Frame of a small indoor toy drone, 200,000 a year; all else mounts on it. Millimetres from the centre axis, z up from the ground; diagonals at 45°.
- Four Ø6x15 motors: diagonals, radius 30.5, front faces z 24; leads leave below.
- Propellers: Ø36, z 28.
- Board 26x28.4, its corners rounded off at radius 15.4: underside z 9.5, holes at (±6.3, ±6.3); 35 N upward from a plug at (0, 6).
- Access through the floor: USB socket (0, 6), switch (0, -6), infrared pair (±10.3, 0), lamp (0, 0).
- Side emitters in Ø4.8x6.4 sleeves: facing ±y, axis z 16.6, closed ends at y ±43.8; their receivers look out at z 8.
- Lid: sits at z 21.5, radius 17; Ø2.8 bosses reach z 19.4 at radius 22.6, diagonals.
- Upper cage: radius 57.5 at z 30; Ø2.5x0.8 spigots at radius 53.6, diagonals; rib pairs 3.6 apart reach z 26.5 on the x and y axes.
- Tapping screws Ø1.4, heads Ø2.7: four 4 long hold the board from above; eight 6 long come from below, four into the lid and four into the upper cage.

So many neighbours hang on this frame that I make it one ABS injection moulding: pod, arms, cups, grille and rim. Everything opens up or down, so a two-plate mould without slides will do.

The pod's floor lies at z = 4.5, with room under the board for socket and switch; stub feet below the motor cups keep it off the ground. Four posts with 1.1 mm pilots take the board's screws. Two stand beside the socket, so the plug's 35 N goes almost straight into them.

Each cup has a 6.5 mm bore with four crush ribs, 5.8 across, that grip the 6 mm can. Ledges at z = 9 set its height, and a groove leads the wires up into the hollow arm.

The sleeves snap under 0.3 mm nibs in round cradles. Windows in the cradle floors let the mould form the nibs from below.

At the rim, 2.7 mm seats take the spigots, and 3.3 mm tongues fit between the rib pairs with 0.15 mm on each side.

The model, in CadQuery:

```python
"""Lower cage."""

import math
import cadquery as cq

WALL = 1.0
DRAFT = 0.6
SLOPE = math.tan(math.radians(DRAFT))
PLAY = 0.1
CAGE_R = 57.5
SPLIT_Z = 30  # the two cages meet here
SKIN = 1.0
TOP_HOOP = (33.9, 35.4)  # z from, to
LOW_HOOP = (25, 26.4)
LOW_HOOP_R = 57.3
RIM_WINDOW_W, RIM_WINDOW_FILLET = 35.5, 2
BOSS_R = 53.6
LOW_BOSS_D = 4.5
BOSS_WEB = 1.6
SPIGOT_D, SPIGOT_L = 2.5, 0.8  # locates an upper boss in the lower one
HEAD_BORE_D, HEAD_SEAT_Z = 3, 27.5  # for the screws that join the cages from below
TONGUE_W, TONGUE_R = 3.3, 55.5
GRILLE_Z = 19  # the lower cage's parting plane
RING_RS, RING_W = (30.5, 41.7), 1.15
EDGE_RING_R, EDGE_RING_W, EDGE_RING_TOP = 52.7, 1.4, 20.1  # outside radius, width, top z
CHANNEL_W, GROOVE_W, GROOVE_H = 3.2, 1.2, 1.0
GUSSET_Z = 15
POD_R, POD_Z, POD_FILLET, POD_DRAFT = 17, 4.5, 1.3, 1
SEAM_Z = 21.5  # the cover sits on this level
ARM_W, ARM_Z = 6.3, 17
MOTOR_R = 30.5
CUP_R, CUP_Z, CUP_BORE_R = 4.2, 6, 3.25
FOOT_D, FOOT_CORE_D = 4, 2
CUP_SLIT_W, CUP_SLIT_H = 2.6, 1.6
LEAD_GROOVE_W, LEAD_GROOVE_R = 1.4, 3.7
LEAD_RAMP, LEAD_SLOT_Z = 0.9, 20.5  # the groove's bevel, and the top of the slot that holds the leads at the pod
CUP_RIB_L, CUP_CRUSH, CUP_LEDGE_W, CUP_LEDGE_R = 8.8, 0.1, 1.2, 2.3
CAP_Z = 25
SCREW_R = 22.6
SCREW_PILOT = 1.1
SCREW_CLEAR = 1.6
SCREW_BOSS_D = 2.8
ARM_BOSS_Z, HEAD_PAD_D, HEAD_PAD_H = 19.4, 3.4, 0.5  # an arm's bosses meet above the leads
CRADLE_W, CRADLE_Z, CRADLE_END_R = 6.6, 16.6, 51.2
NIB_RS, NIB_L, NIB_H = (45, 48.6), 1.6, 0.3  # the inner pair lies over the emitter's hard flange
CRADLE_LIP, CRADLE_FLARE = 0.9, 1.2
CAN_D = 6
CAN_L = 15
MOTOR_Z = CAP_Z - WALL  # its front face
BOARD_Z = 9.5
POST_XY = 6.3
POST_WEB_Z, BOARD_LEDGE_R = 7.8, 14.3
SLEEVE_D = 4.8
SLEEVE_BORE = 3.6
SLEEVE_L = 6.4
EMITTER_AT, RECEIVER_AT, SWITCH_AT, USB_AT = (10.3, 0), (-10.3, 0), (0, -6), (0, 6)
SIDE_WINDOW_W = 5.6
SIDE_WINDOW_R = 15
KNOB_W, KNOB_TRAVEL = 1.5, 2
USB_OPENING = (8, 3)  # for a USB Micro-B receptacle
SENSOR_HOLE_D, LAMP_HOLE_D, FLOOR_VENT, FLOOR_VENT_AT = 5.2, 3.2, (6, 1.1), (4.2, 10.6)
LEG_W = 0.5
WIRE_D = 0.5
FLOOR_Z = POD_Z + WALL
SIDE_SLEEVE_R = CRADLE_END_R - CRADLE_LIP - PLAY - SLEEVE_L  # the closed end of a side emitter's sleeve
ON_FLOOR = (True, True, False)


def section(points, fillets=()):
    """A sketch with these corners; fillets: (corner's number, radius)."""
    sketch = cq.Sketch().polygon([*points, points[0]])
    for corner, radius in fillets:
        nearest = cq.selectors.NearestToPointSelector((*points[corner], 0))
        sketch = sketch.reset().vertices(nearest).fillet(radius)
    return sketch.reset()


def turned(points, fillets=()):
    """A solid of revolution about z from (radius, z) corners; fillets: (corner's number, radius)."""
    return cq.Workplane("XZ").placeSketch(section(points, fillets)).revolve(360, (0, 0, 0), (0, 1, 0))


def ring(outer_d, inner_d, bottom, top):
    return turned([(inner_d / 2, bottom), (outer_d / 2, bottom), (outer_d / 2, top), (inner_d / 2, top)])


def radial(points, start, end, fillets=()):
    """A bar along x from start to end, whose section has these (y, z) corners and their mirror images."""
    corners = [*points, *((-y, z) for y, z in reversed(points))]
    both_sides = [(spot, radius) for corner, radius in fillets for spot in (corner, -1 - corner)]
    return cq.Workplane("YZ", origin=(start, 0, 0)).placeSketch(section(corners, both_sides)).extrude(end - start)


def around(part, count, start=0, radius=0):
    """Copies of a part, spaced evenly about z from the start angle on."""
    return cq.Workplane("XY").polarArray(radius, start, 360, count).eachpoint(lambda at: part.val().moved(at))


def spun(part, angle):
    return part.rotate((0, 0, 0), (0, 0, 1), angle)


def drafted(half, z, widest=GRILLE_Z, draft=DRAFT):
    """The corner at height z of a wall that stands half off its middle at its widest level."""
    return half - math.tan(math.radians(draft)) * abs(z - widest), z


def rim_window():
    """One of the eight windows between the hoops; half of it lies in each cage."""
    return (
        cq.Workplane("XY", origin=(BOSS_R - 4, 0, (LOW_HOOP[1] + TOP_HOOP[0]) / 2))
        .box(10, RIM_WINDOW_W, TOP_HOOP[0] - LOW_HOOP[1], centered=(False, True, True))
        .edges("|X")
        .fillet(RIM_WINDOW_FILLET)
    )


def rim_boss(diameter, height):
    """A boss with its web to the post, from the split up (or down, if height is negative)."""
    root, more = SPLIT_Z + height, SLOPE * abs(height)
    boss = turned([(0, SPLIT_Z), (diameter / 2, SPLIT_Z), (diameter / 2 + more, root), (0, root)])
    web = radial([(BOSS_WEB / 2, SPLIT_Z), (BOSS_WEB / 2 + more, root)], BOSS_R, CAGE_R + 1)
    return boss.translate((BOSS_R, 0, 0)).union(web)


BOWL = [(EDGE_RING_R, EDGE_RING_TOP), (LOW_HOOP_R, LOW_HOOP[0]), (CAGE_R, SPLIT_Z)]  # the rim's outer skin
EDGE_RING_INSIDE = EDGE_RING_R - EDGE_RING_W


def strap(width, inside):
    """A slanted strap along x from the edge ring up to the hoop; inside: the corners of its inner face, from the top."""
    top = SPLIT_Z - 0.4
    skin = spun(turned([(EDGE_RING_INSIDE, EDGE_RING_TOP), *BOWL[:2], *inside]), 180)
    return skin.intersect(
        radial([(width / 2 + SLOPE * (top - GRILLE_Z), GRILLE_Z), (width / 2, top), (width / 2 - 0.3, SPLIT_Z)], RING_RS[1], CAGE_R)
    )


def bowl_rim():
    """Edge ring, eight slanted straps, lower hoop and posts, with their bosses and tongues."""
    hoop_in, hoop_z, root = LOW_HOOP_R - SKIN, LOW_HOOP[0], GRILLE_Z + SKIN / 2
    bowl = turned([(0, root), (EDGE_RING_R - SKIN / 4, root), *((r - SKIN / 4, z + SKIN / 2) for r, z in BOWL), (0, SPLIT_Z + SKIN / 2)])
    boss = rim_boss(LOW_BOSS_D, GRILLE_Z - SPLIT_Z).intersect(spun(bowl, 180))
    # these straps go on as tongues between the upper cage's twin ribs
    tongue = strap(TONGUE_W, [(CAGE_R - SKIN / 2, SPLIT_Z), (TONGUE_R + 0.3, SPLIT_Z), (TONGUE_R, hoop_z - 0.4)])
    return (
        spun(turned([(hoop_in, hoop_z), *BOWL[1:], (CAGE_R - SKIN, SPLIT_Z)]), 10)
        .cut(around(rim_window(), 8, 22.5))
        .union(spun(ring(2 * EDGE_RING_R, 2 * EDGE_RING_INSIDE, GRILLE_Z, EDGE_RING_TOP), 10))
        .union(around(tongue, 4))
        .union(around(strap(LOW_BOSS_D + 0.3, [(hoop_in + 0.1, hoop_z + SKIN / 2)]), 4, 45))
        .union(around(boss, 4, 45))
    )


def channel(start, end=EDGE_RING_R - 0.1):
    """A spoke of the grille along x, with its groove on top."""
    top = GRILLE_Z + GROOVE_H
    spoke = radial([(CHANNEL_W / 2, GRILLE_Z - SKIN), (CHANNEL_W / 2, top)], start, end, [(0, 0.6)])
    return spoke.cut(radial([(GROOVE_W / 2, GRILLE_Z), (GROOVE_W / 2, top)], start, min(end, CRADLE_END_R)))


def motor_arm():
    """The outside of one arm along x: beam, pad for the screw's head, motor cup, foot, gusset and the spoke beyond."""
    beam = [drafted(ARM_W / 2, z) for z in (ARM_Z, GRILLE_Z, SEAM_Z)]
    cup = [drafted(CUP_R, z) for z in (CUP_Z, GRILLE_Z, SEAM_Z)]
    foot = [(0, 0), drafted(FOOT_D / 2, 0, CUP_Z), (FOOT_D / 2, CUP_Z)]
    pad = turned([(0, ARM_Z - HEAD_PAD_H), (HEAD_PAD_D / 2 - 0.1, ARM_Z - HEAD_PAD_H), (HEAD_PAD_D / 2, ARM_Z), (0, ARM_Z)])
    lead_wall = (  # wall round the leads' groove
        cq.Workplane("XY", origin=(MOTOR_R - (LEAD_GROOVE_R + WALL) / 2, 0, ARM_Z + 0.5))
        .placeSketch(cq.Sketch().rect(LEAD_GROOVE_R + WALL, LEAD_GROOVE_W + 2 * WALL).vertices().fillet(WALL).reset())
        .extrude(-(ARM_Z + 0.5 - CUP_Z - CUP_SLIT_H), taper=DRAFT)
    )
    gusset = (
        cq.Workplane("XZ")
        .polyline([(MOTOR_R + CUP_BORE_R, GUSSET_Z), (RING_RS[1], GRILLE_Z - SKIN), (RING_RS[1], GRILLE_Z - SKIN / 2), (MOTOR_R + CUP_BORE_R, GRILLE_Z - SKIN / 2)])
        .close()
        .extrude(0.7, both=True)
    )
    return (
        radial(beam, POD_R - 1, MOTOR_R, [(0, 0.8)])
        .union(pad.translate((SCREW_R, 0, 0)))
        .union(turned([*foot, *cup, (0, SEAM_Z)], [(1, 1.6), (3, 1.5)]).translate((MOTOR_R, 0, 0)))
        .union(lead_wall)
        .union(gusset)
        .union(channel(MOTOR_R + CUP_BORE_R, BOSS_R - HEAD_BORE_D / 2 - 0.2))
    )


def arm_hollow():
    """The inside of one arm: the leads' slot, their channel round the screw's boss, their groove down the cup, and the motor's bore with four ledges and crush ribs."""
    floor, seat, bed, groove = CUP_Z + WALL, MOTOR_Z - CAN_L, ARM_Z + WALL, MOTOR_R - LEAD_GROOVE_R
    slot = [(WIRE_D, bed), (WIRE_D + 0.02, LEAD_SLOT_Z - 0.7), (WIRE_D + 0.7, LEAD_SLOT_Z), (WIRE_D + 0.72, SEAM_Z)]

    crush_rib = cq.Workplane("XY", origin=(CAN_D / 2 - CUP_CRUSH + 1, 0, seat)).polygon(4, 2).extrude(CUP_RIB_L, taper=DRAFT)
    ledge = (
        cq.Workplane("XY", origin=((CUP_R + CUP_LEDGE_R) / 2, 0, floor))
        .rect(CUP_R - CUP_LEDGE_R, CUP_LEDGE_W)
        .extrude(seat - floor, taper=2 * DRAFT)
    )
    rib = crush_rib.union(ledge)

    core = [(0, WALL), drafted(FOOT_CORE_D / 2, WALL, floor), (FOOT_CORE_D / 2, floor)]
    lead_groove = (
        cq.Workplane("XY", origin=(-(LEAD_GROOVE_R + 0.1) / 2, 0, SEAM_Z))
        .rect(LEAD_GROOVE_R + 0.1, LEAD_GROOVE_W + 0.1)
        .extrude(-(SEAM_Z - floor), taper=DRAFT)
    )
    bore = (
        turned([*core, drafted(CUP_BORE_R, floor, SEAM_Z), (CUP_BORE_R, SEAM_Z), (0, SEAM_Z)], [(1, 0.6), (3, 0.5)])
        .cut(around(rib, 4, 45))
        .union(lead_groove)
    )

    end_draft = (
        cq.Workplane("XZ")
        .polyline([(POD_R, bed), (POD_R + 0.05, bed), (POD_R, SEAM_Z)])
        .close()
        .extrude(ARM_W / 2, both=True)
    )
    screw_boss = turned([(0, bed), (SCREW_BOSS_D / 2, bed), drafted(SCREW_BOSS_D / 2, ARM_BOSS_Z, bed), (0, ARM_BOSS_Z)])
    ramp = (
        cq.Workplane("XZ")
        .polyline([(groove - LEAD_RAMP, bed), (groove + 0.2, bed), (groove + 0.2, bed - LEAD_RAMP - 0.2)])
        .close()
        .extrude(LEAD_GROOVE_W / 2 - 0.05, both=True)
    )
    return (
        radial([drafted(ARM_W / 2 - WALL, z, SEAM_Z) for z in (bed, SEAM_Z)], POD_R, MOTOR_R - CAN_D / 2 + 1)
        .cut(end_draft)
        .union(radial(slot, POD_R - 2, POD_R + 0.5))
        .cut(screw_boss.translate((SCREW_R, 0, 0)))
        .union(ramp)
        .union(bore.translate((MOTOR_R, 0, 0)))
    )


def pod_hollow():
    """The inside of the pod, less the board's four screw posts and their webs to the ledges under its corners, with the notches for the emitters' leads."""
    inner, r, pilot, centre = POD_R - WALL, SCREW_BOSS_D / 2, SCREW_PILOT / 2, POST_XY * math.sqrt(2)
    tube = turned([drafted(pilot, FLOOR_Z, BOARD_Z - 0.3), (r + 0.05, FLOOR_Z), (r, BOARD_Z), (pilot + 0.25, BOARD_Z), (pilot, BOARD_Z - 0.3)])
    post = (
        cq.Workplane("XZ")
        .polyline([(centre + 1, FLOOR_Z), (POD_R, FLOOR_Z), (POD_R, BOARD_Z), (BOARD_LEDGE_R, BOARD_Z), (BOARD_LEDGE_R - 0.5, POST_WEB_Z), (centre + 1, POST_WEB_Z)])
        .close()
        .extrude(WALL, both=True)
        .intersect(radial([drafted(WALL / 2, z, FLOOR_Z) for z in (FLOOR_Z, BOARD_Z)], centre, POD_R))
        .union(tube.translate((centre, 0, 0)))
    )
    notches = cq.Workplane("XY", origin=(0, 0, GRILLE_Z)).box(GROOVE_W, 2 * POD_R + 1, SEAM_Z - GRILLE_Z, centered=ON_FLOOR)
    return (
        turned([(0, FLOOR_Z), drafted(inner, FLOOR_Z, SEAM_Z, POD_DRAFT), (inner, SEAM_Z), (0, SEAM_Z)], [(1, POD_FILLET - WALL)])
        .cut(around(post, 4, 45))
        .union(notches)
    )


def cradle(radius, start, end):
    """A round-bottomed trough along x for a side emitter: its outside, or with the sleeve's radius its inside."""
    top, bottom, lean = GRILLE_Z + GROOVE_H, CRADLE_Z - CRADLE_W, 0.06
    side = (
        cq.Workplane("XZ")
        .polyline([(start + 3 * lean, bottom), (end - 3 * lean, bottom), (end, top), (start, top)])
        .close()
        .extrude(CRADLE_W, both=True)
    )
    return (
        cq.Workplane("YZ", origin=(start, 0, 0))
        .moveTo(-radius, CRADLE_Z)
        .threePointArc((0, CRADLE_Z - radius), (radius, CRADLE_Z))
        .lineTo(radius + lean, top)
        .lineTo(-radius - lean, top)
        .close()
        .extrude(end - start)
        .intersect(side)
    )


def emitter_spoke():
    """The outside of the front or rear spoke along x: a channel for the leads, whose walls flare into a cradle."""
    half, start, top = CRADLE_W / 2, RING_RS[1] - RING_W / 2 - 0.1, GRILLE_Z + GROOVE_H
    root, wide = start - CRADLE_FLARE, CHANNEL_W / 2 + CRADLE_FLARE
    flare = (
        cq.Workplane("XY", origin=(0, 0, GRILLE_Z - SKIN))
        .polyline([(root, GROOVE_W / 2 + 0.3), (root, -GROOVE_W / 2 - 0.3), (start + 0.3, -wide), (start + 0.3, wide)])
        .close()
        .extrude(SKIN + GROOVE_H)
    )
    return (
        channel(POD_R - WALL / 2, start + 0.3)
        .union(flare)
        .union(cradle(half, start, CRADLE_END_R))
        .union(radial([(half, GRILLE_Z), (half, top)], CRADLE_END_R - 1, EDGE_RING_R - 0.4))
        .cut(radial([(GROOVE_W / 2, GRILLE_Z), (GROOVE_W / 2, top)], root - 1, start + 2 * RING_W))
    )


NIB_Z = CRADLE_Z + math.sqrt(SLEEVE_D * NIB_H - NIB_H**2)  # where the nibs touch the sleeve


def cradle_hollow():
    """The inside of a cradle, less the four nibs that the sleeve snaps under, the lip that stops its mouth and the rib that stops its base."""
    nib = [(SLEEVE_D / 2 - NIB_H, NIB_Z), (SLEEVE_D / 2 - NIB_H, NIB_Z + 0.5), (SLEEVE_D / 2, NIB_Z + 1.3), (SLEEVE_D / 2 + 0.5, NIB_Z + 1.3), (SLEEVE_D / 2 + 0.5, NIB_Z)]
    floor = CRADLE_Z - SLEEVE_D / 2 - 0.1
    part = cradle(SLEEVE_D / 2, RING_RS[1] + RING_W / 2, CRADLE_END_R - CRADLE_LIP)
    part = part.union(cradle(SLEEVE_BORE / 2, NIB_RS[1], CRADLE_END_R))
    for middle in NIB_RS:
        part = part.cut(
            cq.Workplane("YZ", origin=(middle, 0, 0))
            .polyline(nib)
            .close()
            .polyline([(-y, z) for y, z in nib])
            .close()
            .extrude(NIB_L / 2, both=True)
        )
    rib_l = SIDE_SLEEVE_R - RING_RS[1]
    rib = (
        cq.Workplane("XY", origin=(SIDE_SLEEVE_R - PLAY - rib_l / 2, 0, floor))
        .rect(rib_l, WALL)
        .extrude(CRADLE_Z + LEG_W - floor, taper=DRAFT)
    )
    return part.cut(rib)


def nib_windows():
    """The two windows in a cradle's floor through which the mould forms the nibs."""
    depth = SLEEVE_D + WALL
    more = 2 * SLOPE * depth
    return (
        cq.Workplane("XY", origin=(0, 0, NIB_Z - depth))
        .pushPoints([(middle, 0) for middle in NIB_RS])
        .rect(NIB_L + more, SLEEVE_D + more)
        .extrude(depth, taper=DRAFT)
    )


def side_window():
    """The notch in the pod's lower edge through which a side receiver looks out along x, under its emitter's cradle."""
    return radial([(SIDE_WINDOW_W / 2 + 0.1, POD_Z), (SIDE_WINDOW_W / 2, BOARD_Z)], SIDE_WINDOW_R, POD_R + 1, [(1, 0.6)])


def head_bore():
    """The counterbore and hole for a screw that comes up through a lower boss."""
    r, bottom = HEAD_BORE_D / 2, GRILLE_Z - SKIN
    return turned([(0, bottom), (r + SLOPE * (HEAD_SEAT_Z - bottom), bottom), (r, HEAD_SEAT_Z), (SCREW_CLEAR / 2, HEAD_SEAT_Z), (SCREW_CLEAR / 2, SPLIT_Z - SPIGOT_L), (0, SPLIT_Z - SPIGOT_L)])


def spigot_seat():
    r, floor = SPIGOT_D / 2 + PLAY, SPLIT_Z - SPIGOT_L
    return turned([(0, floor), (r, floor), (r, SPLIT_Z - 0.3), (r + 0.3, SPLIT_Z), (0, SPLIT_Z)])


def cup_slits():
    """Three slits round the bottom of a cup."""
    return (
        cq.Workplane("XY", origin=(0, 0, CUP_Z - 0.5))
        .polarArray(CUP_R - 0.4, 90, 180, 3)
        .rect(2.2, CUP_SLIT_W)
        .extrude(CUP_SLIT_H + 0.5)
    )


cage = bowl_rim()
for radius in reversed(RING_RS):
    cage = cage.union(ring(2 * radius + RING_W, 2 * radius - RING_W, GRILLE_Z - SKIN, GRILLE_Z))
pod = turned([(0, POD_Z), *(drafted(POD_R, z, draft=POD_DRAFT) for z in (POD_Z, GRILLE_Z, SEAM_Z)), (0, SEAM_Z)], [(1, POD_FILLET)])
cage = (
    cage.union(pod)
    .union(around(channel(POD_R - WALL / 2), 2))
    .union(around(motor_arm(), 4, 45))
    .union(around(emitter_spoke(), 2, 90))
    .cut(around(cradle_hollow(), 2, 90))
    .cut(around(nib_windows(), 2, 90))
    .cut(around(side_window(), 2, 90))
    .cut(pod_hollow())
    .cut(around(arm_hollow(), 4, 45))
    .cut(around(cup_slits(), 4, 45, MOTOR_R))
)

screw_holes = (
    cq.Workplane("XY", origin=(0, 0, ARM_Z - HEAD_PAD_H))
    .polarArray(SCREW_R, 45, 360, 4)
    .circle(SCREW_CLEAR / 2)
    .extrude(SEAM_Z - ARM_Z)
)
cage = (
    cage.cut(screw_holes)
    .cut(around(spigot_seat(), 4, 45, BOSS_R))
    .cut(around(head_bore(), 4, 45, BOSS_R))
)

# openings in the pod's floor
holes = (
    cq.Workplane("XY", origin=(0, 0, POD_Z))
    .pushPoints([EMITTER_AT, RECEIVER_AT])
    .circle(SENSOR_HOLE_D / 2)
    .pushPoints([(0, 0)])
    .circle(LAMP_HOLE_D / 2)
    .rarray(2 * FLOOR_VENT_AT[0], 2 * FLOOR_VENT_AT[1], 2, 2)
    .slot2D(*FLOOR_VENT)
    .extrude(WALL)
)
switch_opening = (
    cq.Workplane("XY", origin=(*SWITCH_AT, POD_Z))
    .box(KNOB_W + KNOB_TRAVEL + 0.8, KNOB_W + 0.8, WALL, centered=ON_FLOOR)
    .edges("|Z")
    .fillet(0.4)
)
usb_opening = (
    cq.Workplane("XY", origin=(*USB_AT, POD_Z))
    .box(*USB_OPENING, WALL, centered=ON_FLOOR)
    .edges("|Z")
    .fillet(0.6)
)
cage = cage.cut(holes).cut(switch_opening).cut(usb_opening)

result = cage
```
